- Seals an operator panel to the sloping top of a 230 V cabinet against dust and drips.
- Datum: the panel's middle.
- The panel is 292 x 372 mm. The opening under it is 244 x 324 mm.
- Eight screws draw the panel down, at (±134, 0), (0, ±174) and (±134, ±174). On each sits a metal spacer, Ø10 and 2 mm high, which sets the gap.
- The panel is taken off for service and put back.
- One per cabinet, 100 a year.

The spacers fix the gap at 2 mm, so the free thickness sets the squeeze. Closed-cell EPDM foam of 3 mm is pressed by a third: enough to follow painted sheet, and soft enough for eight screws not to bow the panel between them.

The ring is 16 mm wide and centred on the screw lines, 284 x 364 mm outside and 252 x 332 inside. It stays 4 mm inside the panel's edge, so it is hidden and shaded, and 4 mm back from the opening.

Ø10 holes let the spacers through and keep the ring in place during fitting. Beside each spacer 3 mm of foam remains on either side, which is the narrowest part of the seal. The laser cuts the ring in one piece, so there is no butt joint to leak and no cutting die to pay for.

The model, in build123d:

```python
"""Panel gasket."""

from functools import cache
from typing import NamedTuple
from build123d import *

PITCH = {3: 0.5, 4: 0.7, 5: 0.8, 6: 1, 8: 1.25, 10: 1.5, 12: 1.75, 18: 1, 9.73: 0.907}
PANEL_SCREW = (134, 174)
PANEL_FOAM_W = 16
PANEL_FOAM_T = 3
PANEL_SPACER = 10
UP = (Align.CENTER, Align.CENTER, Align.MIN)
Z = Vector(0, 0, 1)


class Holes(NamedTuple):
    """Like holes: where each starts and which way it runs. kind: plain, tapped, tapped through or reamed. head: a countersink, or with sunk a counterbore."""
    spots: list
    d: float
    depth: float
    kind: str = "plain"
    head: float = 0
    sunk: float = 0

    def drill(self):
        """Diameter and full-size depth of the drill that comes first."""
        if self.kind == "reamed":
            return round(self.d - 0.2, 1), self.depth + 1
        if self.kind.startswith("tapped"):
            return round(self.d - PITCH[self.d] + 0.01, 1), self.depth + (2.5 * PITCH[self.d] if self.kind == "tapped" else 0)
        return self.d, self.depth

    def threads(self):
        return [{"male": False, "d": self.d, "pitch": PITCH[self.d], "from": rounded(p), "to": rounded(p + way * self.depth)} for p, way in self.spots]


def rounded(v):
    return [round(c, 5) for c in v]


def spots_at(points, z, way=-Z):
    return [(Vector(x, y, z), way) for x, y in points]


def drill(*patterns):
    """Cuts hole patterns into the part that is being built."""
    for h in patterns:
        with Locations(*[Plane(p, z_dir=way) for p, way in h.spots]):
            Cylinder(h.d / 2, h.depth, align=UP, mode=Mode.SUBTRACT)
            if h.drill()[1] > h.depth:
                Cylinder(h.drill()[0] / 2, h.drill()[1], align=UP, mode=Mode.SUBTRACT)
            if h.sunk:
                Cylinder(h.head / 2, h.sunk, align=UP, mode=Mode.SUBTRACT)
            elif h.head:
                Cone(h.head / 2, h.d / 2, (h.head - h.d) / 2, align=UP, mode=Mode.SUBTRACT)


PANEL_SPOTS = [(x * PANEL_SCREW[0], y * PANEL_SCREW[1]) for x in (-1, 0, 1) for y in (-1, 0, 1) if x or y]


@cache
def make_panel_gasket():
    """Closed-cell EPDM."""
    length, width = (2 * size for size in PANEL_SCREW)
    with BuildPart() as gasket:
        with BuildSketch():
            RectangleRounded(length + PANEL_FOAM_W, width + PANEL_FOAM_W, PANEL_FOAM_W / 2)
            RectangleRounded(length - PANEL_FOAM_W, width - PANEL_FOAM_W, 4, mode=Mode.SUBTRACT)
        extrude(amount=PANEL_FOAM_T)
        drill(Holes(spots_at(PANEL_SPOTS, 0, Z), PANEL_SPACER, PANEL_FOAM_T))
    return gasket.part


result = make_panel_gasket()
```
